The housing of a three-pole changeover switch is stacked along its shaft. This piece parts two neighbouring poles. Sizes run from the shaft axis and the middle of the dividing wall.

- Contact planes: 20 mm to either side. Rotor journals of 28 mm run 4 to 11 mm from the middle; blades sweep a 37 mm radius.
- One side locates three 3 mm copper terminals: a 60 mm wide yoke above and two supply plates below. Each supply plate has about 6 mm of flat shoulder against a 427 N downward pull.
- Earthed M4 studs, 28 mm above and 36 mm below the axis, clamp the stack. Creepage to copper: 12.5 mm.
- Arc chutes, 26.4 mm wide and 54.6 mm high, enter front and rear; their shoulders bear 44.5 mm out.
- Cable lugs start 56 mm above and below.
- 690 V, arcing, warm and damp.
- 60,000 a year.

Blades that sweep 37 mm cannot pass a 28 mm bearing, so the housing has to open at every pole. This piece is therefore a 6 mm partition with half a chamber on each side.

It is compression moulded in BMC, which insulates and stands heat and damp. The mould opens along the shaft, with 0.7° of draft from the partition. The chute windows run out to the seams and grow towards them, from 55 mm high at the root to about 55.5 mm at the seam, so they need no slides. If they narrowed by the same draft, as the outer walls do, they would be 54.5 mm high at the seam, and each edge would lock the mould in by up to 0.24 mm. The end sections hold the other halves of the outer poles' windows; their designer is asked for the same 55 mm at the root and 0.7° of growth, so that the edges meet.

Collars on the partition lengthen the 28.2 mm bore that carries the journals.

The terminal pockets are 2.85 mm deep. The 3 mm copper stands 0.15 mm proud, so the studs clamp copper and not an empty seam. A cable's pull gives 427 / (5.8 × 2.85) = 26 MPa on the pocket.

Moulded sleeves cover the studs and reach 11 mm past the seam into the next section. From copper to stud that makes 10.85 mm along the sleeve, 1.7 mm over its end and 0.65 mm to the stud, or 13.2 mm.

The part in CadQuery (millimetres):

```python
"""Middle section."""

import cadquery as cq

DRAFT = 0.7
PLAY = 0.1
BAR_W = 25
BAR_T = 3
TIP = 81
ROWS = 58
KNIFE_GAP, KNIFE_IN, KNIFE_OUT, KNIFE_SWEEP = 18.5, 12, 30, 8  # the terminals' contact ends, which the blades grip
KEY_IN, KEY_OUT, EAR_TIP, LOBE_TIP, LOBE_FROM, LOBE_TO, KEY_NOTCH = 34, 41.5, 8, 39.5, 35.5, 38.5, 35.5  # they key the bars in the walls
POCKET_PLAY, SEAM = 0.15, 0.15  # the bars stand proud of their pockets by the seam, so that the studs clamp each section on its three bars
BODY = 89
CORNER = 7
WALL = 4
PITCH = 40
WINDOW_H, WINDOW_W, RECESS_W, RECESS_DEEP, RECESS_R, JAMB = 55, 27, 37, 3.5, 1.5, 4
BORE = 28.2
BOSS = 37
BOSS_GAP = 9.3
CHAMBER_H = 62
PARTITION = 6
POST = 16
SLEEVE = 9
SLEEVE_L = 11
STUDS = [(0, 28), (0, -36)]
STUD_HOLE = 4.5
HALF, INSIDE = BODY / 2, BODY / 2 - WALL


def both_sides(right):
    """Corners (x, y, radius) of an outline, from its right half."""
    return right + [(-x, y, r) for x, y, r in reversed(right)]


def outline(corners):
    """A closed wire from corners (x, y, radius)."""
    wire = cq.Wire.makePolygon([cq.Vector(x, y, 0) for x, y, _ in corners], close=True)
    for x, y, r in corners:
        point = cq.Vector(x, y, 0)
        corner = min(wire.Vertices(), key=lambda v: (v.Center() - point).Length)
        wire = wire.fillet2D(r, [corner])
    return wire


def block(w, h, r):
    return cq.Sketch().rect(w, h).vertices().fillet(r)


def level(z):
    return cq.Workplane("XY", origin=(0, 0, z))


COMMON = both_sides([(BAR_W / 2, TIP, 1), (BAR_W / 2, KEY_OUT, 2.5), (KNIFE_OUT, KEY_OUT, 3), (KNIFE_OUT, KNIFE_GAP, 2)])
ROW_IN, ROW_OUT = (ROWS - BAR_W) / 2, (ROWS + BAR_W) / 2
SUPPLY = [(x, -y, r) for x, y, r in [
    (ROW_OUT, TIP, 1), (ROW_OUT, HALF - 0.5, 1.2), (KEY_NOTCH, KEY_OUT + 0.5, 1.5), (KEY_NOTCH, LOBE_TO, 1.5), (LOBE_TIP, LOBE_TO, 1.2), (LOBE_TIP, LOBE_FROM, 1.2),
    (KNIFE_OUT, LOBE_FROM, KNIFE_SWEEP), (KNIFE_OUT, KNIFE_GAP, 2), (KNIFE_IN, KNIFE_GAP, 2),
    (KNIFE_IN, KEY_IN, 1.5), (EAR_TIP, KEY_IN, 1.5), (EAR_TIP, KEY_OUT, 1.5), (ROW_IN, KEY_OUT, 2.5), (ROW_IN, TIP, 1)]]


def pole_half(seat):
    """Half of a pole's chamber. The half that seats the terminals has their pockets and the stud sleeves."""
    pole = PITCH / 2
    bed = pole - BAR_T / 2
    seam = bed + BAR_T - SEAM if seat else bed
    floor = PARTITION / 2

    # the upper post runs into the wall
    posts = (
        level(floor)
        .pushPoints([(0, STUDS[0][1] + POST / 2)]).slot2D(2 * POST, POST, 90)
        .pushPoints([STUDS[1]]).circle(POST / 2)
        .extrude(seam - floor, taper=DRAFT)
    )
    chamber = (
        level(floor)
        .placeSketch(block(2 * INSIDE, CHAMBER_H, 2))
        .extrude(seam - floor, taper=-DRAFT)
        .cut(posts)
    )
    recess = pole - RECESS_W / 2
    # a window grows from its root to the seam, so that the mould draws
    window = (
        cq.Workplane("YZ", origin=(INSIDE - 1, 0, (recess + seam) / 2))
        .placeSketch(cq.Sketch().trapezoid(WINDOW_H, seam - recess, 90 + DRAFT))
        .extrude(2 * WALL + 2)
        .faces("<Z").edges("|X").fillet(RECESS_R)
    )
    windows = window.union(window.rotate((0, 0, 0), (0, 0, 1), 180))
    jamb = HALF - RECESS_DEEP - JAMB / 2
    jambs = (
        level(0)
        .pushPoints([(jamb, 0), (-jamb, 0)])
        .rect(JAMB, CHAMBER_H + 2)
        .extrude(pole - WINDOW_W / 2, taper=DRAFT)
    )
    collar_h = pole - BOSS_GAP - floor
    collar = (
        level(floor)
        .circle(BOSS / 2).extrude(collar_h, taper=DRAFT)
        .pushPoints([(0, BOSS / 2)]).rect(POST / 2, POST / 2).extrude(collar_h, taper=DRAFT)
    )
    body = (
        level(0)
        .placeSketch(block(BODY, BODY, CORNER))
        .extrude(seam, taper=DRAFT)
        .cut(chamber)
        .cut(windows)
        .union(jambs)
        .union(collar)
        .cut(level(0).circle(BORE / 2).extrude(seam, taper=-DRAFT))
    )
    if seat:
        bars = [COMMON, SUPPLY, [(-x, y, r) for x, y, r in SUPPLY]]
        pockets = (
            cq.Workplane("XY")
            .newObject([outline(bar) for bar in bars])
            .toPending()
            .offset2D(POCKET_PLAY)
            .extrude(BAR_T)
            .translate((0, 0, bed))
        )
        sleeves = level(bed).pushPoints(STUDS).circle(SLEEVE / 2).extrude(seam + SLEEVE_L - bed, taper=DRAFT)
        body = body.cut(pockets).union(sleeves)
    else:
        depth = SLEEVE_L + 4 * PLAY
        body = body.cut(level(seam - depth).pushPoints(STUDS).circle(SLEEVE / 2).extrude(depth, taper=-DRAFT))
    return body.cut(level(0).pushPoints(STUDS).circle(STUD_HOLE / 2).extrude(seam + SLEEVE_L, taper=-DRAFT))


left = pole_half(False)
right = pole_half(True)

result = left.mirror("XY").union(right)
```
